The cover closes a 230 V bench mixer and holds its panel and deck. Datum: post axis at bench level, y rearward. Panel points are (x,v), v up the 23° slope from the crease at y −160, z 74.

- Aluminium base: seam at z 49, falling at 23° ahead of y −174, 248 mm wide, y −250 to 163, tongue inside. Screws, 3.5 mm, from below at x ±103, y −143, −51, 44, 139, and (±86,−224), through towers that end at z 49, the last two at z 28.
- Steel deck: 216 × 297 × 1.5 mm, centred, on 1 mm tape.
- Moving tray: stay below z 78.
- Board 9.5 mm under the panel face; 2.9 mm screws at (−64,−74), (−16,−80), (36,−74), (−60,−19), (28,−19), (76,−19).
- Keys, 11.5 mm: (−50,−66), (−50,−79.5), (−33,−59.5), (−33,−73), (−16,−66), (1,−59.5), (1,−73); 14 mm: (21,−70.5).
- Displays, 30 × 14 mm: (−39,−40), (−5,−40). Lamp: (−40,−28.5).
- Film 232 × 86 × 0.28 mm, top v −4.5; filter 72 × 29 × 0.5 mm, (−22,−36).
- Ethanol wipes; 2,000 a year.

Mains runs underneath, so I choose flame-retardant PC-ABS. The many openings, recesses and screw bosses come out of one injection mould. The wall is about 3 mm, and the sides lean inward for draft.

The deck lies in a rebate 2.2 mm deep on a 10 mm ledge, with 0.7 mm of gap all round. Steel and plastic differ by about 0.5 mm over its length for 30 K, so it never jams. Its top ends 0.3 mm above the cover, well below the tray.

The panel has two steps, one for the film and a deeper one for the filter, so both lie flush. The board's bosses are square to the panel in front but upright behind, so that they leave the mould along its pull. Their pilot holes, 2.3 mm wide and 7 mm deep, are square to the panel and so 23° off the pull; they are drilled after moulding. Ten 7 mm bosses with tapered pilot holes take the case screws. They run on past the cover's lower edge and end flat on the base's towers, the eight rear ones at z 49 and the front two at z 28. Cut off at the edge, the rear ones would end at z 49.5, 0.5 mm above the towers, and the front two would bear on less than half their face, so the screws would pull the cover down and close its seam gap. A rebate inside the lower edge goes over the base's tongue. The gate is cut off on a small flat at the back.

The model, in build123d:

```python
"""Cover."""

from math import cos, radians, sin, tan
from build123d import *

UP = (Align.CENTER, Align.CENTER, Align.MIN)
HALF_W, REAR, NOSE = 124, 163, -250
REAR_R, NOSE_R, BOW = 9, 17, 9
SEAM_Z = 49
TOP_Z = 74
KNEE, CREASE, SLOPE = -174, -160, 23  # where the seam and the top bend down, and by how much
WALL = 3
REVEAL = 0.5
GATE = (10, 2.5)  # the land on the cover's back where its gate is cut off
TOWERS = [(x, y, SEAM_Z) for x in (-103, 103) for y in (-143, -51, 44, 139)] + [(x, -224, 28) for x in (-86, 86)]  # case screws
DECK_W = 216
DECK_L = 297
DECK_R = 6
DECK_SINK = 1.2
DECK_GAP, LEDGE, TAPE_T = 0.7, 10, 1  # acrylic foam tape bonds and seals the deck all round
PANEL = Plane((0, CREASE, TOP_Z), x_dir=(1, 0, 0), z_dir=(0, -sin(radians(SLOPE)), cos(radians(SLOPE))))
FILM_W, FILM_TOP, FILM_TIP, FILM_BOW, FILM_T = 232, -4.5, -90.5, 7, 0.28  # 0.18 of polyester and its adhesive, as one layer
WINDOWS = [(-39, -40), (-5, -40)]
WINDOW = (30, 14)
LAMP = (-40, -28.5)
KEY = 11.5
KEY_R = 1.5
KEYS = {"run": (-50, -66, KEY), "mode": (-50, -79.5, KEY), "speed up": (-33, -59.5, KEY), "speed down": (-33, -73, KEY),
        "timer": (-16, -66, KEY), "time up": (1, -59.5, KEY), "time down": (1, -73, KEY), "standby": (21, -70.5, 14)}
FILTER_AT, FILTER, FILTER_T = (-22, -36), (72, 29), 0.5
BOARD_DEPTH = 9.5
BOARD_PILOT = (2.3, 7)
BOARD_SCREWS = [(-64, -74), (-16, -80), (36, -74), (-60, -19), (28, -19), (76, -19)]


def level(side, rear, nose, z, knee=KNEE, slope=SLOPE):
    """The housing's outline, set in by side, rear and nose: a flat face behind the knee and a sloping one ahead of it."""
    w, tip = HALF_W - side, (NOSE + nose - knee) / cos(radians(slope))
    with BuildSketch(Plane.XY.offset(z)) as flat:
        Polygon((-w, knee), (w, knee), (w, REAR - rear), (-w, REAR - rear), align=None)
        fillet(flat.vertices().group_by(Axis.Y)[-1], REAR_R - rear)
    with BuildSketch(Location((0, knee, z), (slope, 0, 0))) as sloping:
        with BuildLine():
            Polyline((-w, tip + BOW), (-w, 0), (w, 0), (w, tip + BOW))
            ThreePointArc((w, tip + BOW), (0, tip), (-w, tip + BOW))
        make_face()
        fillet(sloping.vertices().group_by(Axis.Y)[0], NOSE_R - nose)
    faces = [flat.sketch.face(), sloping.sketch.face()]
    return faces, Wire([e for f in faces for e in f.edges() if abs(e.center().Y - knee) > 1])


def hull(*levels):
    """The smooth solid through several levels."""
    faces, wires = zip(*(level(*row) for row in levels))
    return Solid(Shell([*Shell.make_loft(wires).faces(), *faces[0], *faces[-1]])).fix()


def boss(d, height, draft=1.5, mode=Mode.ADD):
    """A drafted boss or core pin that is d across at its tip; a negative height hangs down."""
    root = d / 2 + abs(height) * tan(radians(draft))
    return Cone(root, d / 2, abs(height), rotation=(0 if height > 0 else 180, 0, 0), align=UP, mode=mode)


def film_outline(grow=0):
    w, top, tip = FILM_W / 2 + grow, FILM_TOP + grow, FILM_TIP - grow
    with BuildSketch(mode=Mode.PRIVATE) as outline:
        with BuildLine():
            Polyline((-w, tip + FILM_BOW), (-w, top), (w, top), (w, tip + FILM_BOW))
            ThreePointArc((w, tip + FILM_BOW), (0, tip), (-w, tip + FILM_BOW))
        make_face()
        fillet(outline.vertices().group_by(Axis.Y)[0], 10 + grow)
        fillet(outline.vertices().group_by(Axis.Y)[-1], 4 + grow)
    return outline.sketch


drilled = True

down, along, rebate = (0, 0, -1), 1 / cos(radians(SLOPE)), DECK_SINK + TAPE_T
with BuildPart() as room:
    add(hull((WALL - 0.1, WALL - 0.1, WALL - 0.1, SEAM_Z - 1), (4.1, 4.3, 3.7, 60, -167), (6, 6.5, 4.4, TOP_Z - WALL, CREASE + 0.6)))
    add(hull((1.2, 1.2, 1.2, SEAM_Z - 1.5), (1.55, 1.55, 1.55, SEAM_Z + 2.4)))  # rebate for the base's tongue
    with BuildSketch(Plane.XY.offset(TOP_Z)):
        RectangleRounded(DECK_W + 10, DECK_L + 10, DECK_R + 5)
    extrude(amount=-rebate - WALL, taper=20, mode=Mode.SUBTRACT)
    for x, y, z in TOWERS:
        with Locations((x, y, z + 23)):
            boss(7, -23, 0.6, Mode.SUBTRACT)
    for x, y in BOARD_SCREWS:  # square to the panel in front, upright behind
        for depth, up, length, width in ((BOARD_DEPTH, 0, 6.4, 6), (2, 1.7, 10.1, 6.3)):
            with BuildSketch(PANEL.offset(-depth)):
                with Locations((x, y + up)):
                    SlotOverall(length, width, rotation=90)
        loft(mode=Mode.SUBTRACT)
with BuildPart() as cover:
    add(hull((0, 0, 0, SEAM_Z + REVEAL), (1.3, 1.6, 0.7, 62, -167), (3.5, 4, 1.5, TOP_Z, CREASE)))
    top = cover.faces().sort_by(Axis.Z)[-1].edges() + cover.faces().filter_by(PANEL).sort_by(Axis.Z)[-1].edges()
    fillet([e for e in top if abs(e.center().Y - CREASE) > 1], 3)
    add(room.part, mode=Mode.SUBTRACT)
    for x, y, z in TOWERS:  # the case screws' bosses run on past the lower edge, to the base's towers
        with Locations((x, y, z + 3)):
            boss(7, -3, 0.6)
    with Locations((0, REAR, SEAM_Z + REVEAL)):
        Box(GATE[0], 1, GATE[1], align=(Align.CENTER, Align.MAX, Align.MIN))
    with BuildSketch(Plane.XY.offset(TOP_Z)):
        RectangleRounded(DECK_W + 2 * DECK_GAP, DECK_L + 2 * DECK_GAP, DECK_R + DECK_GAP)
    extrude(amount=-rebate, taper=3, mode=Mode.SUBTRACT)
    with BuildSketch(Plane.XY.offset(TOP_Z)):
        RectangleRounded(DECK_W - 2 * LEDGE, DECK_L - 2 * LEDGE, DECK_R)
    extrude(amount=-rebate - WALL, mode=Mode.SUBTRACT)
    with BuildSketch(PANEL):
        add(film_outline(0.3))
    extrude(amount=FILM_T * along, dir=down, mode=Mode.SUBTRACT)
    with BuildSketch(PANEL):
        with Locations((FILTER_AT[0], FILTER_AT[1] + 0.2)):
            RectangleRounded(FILTER[0] + 0.6, FILTER[1] + 1, 2)
    extrude(amount=(FILM_T + FILTER_T) * along, dir=down, mode=Mode.SUBTRACT)
    with BuildSketch(PANEL):
        with Locations(*[(x, y + 1) for x, y in WINDOWS]):
            Rectangle(WINDOW[0] + 1, WINDOW[1] + 2)
        for x, y, size in KEYS.values():
            with Locations((x, y)):
                RectangleRounded(size, size, KEY_R)
        with Locations((LAMP[0], LAMP[1] + 0.8)):
            Circle(2.2)
    extrude(amount=WALL * along + 0.1, dir=down, mode=Mode.SUBTRACT)
    for x, y, z in TOWERS:
        with Locations((x, y, z)):
            boss(2.5, 20.8 if y > KNEE else 16.5, 0.5, Mode.SUBTRACT)
    if drilled:
        with Locations(*[PANEL.location * Pos(x, y, -BOARD_DEPTH) for x, y in BOARD_SCREWS]):
            Cylinder(BOARD_PILOT[0] / 2, BOARD_PILOT[1], align=UP, mode=Mode.SUBTRACT)

result = cover.part
```
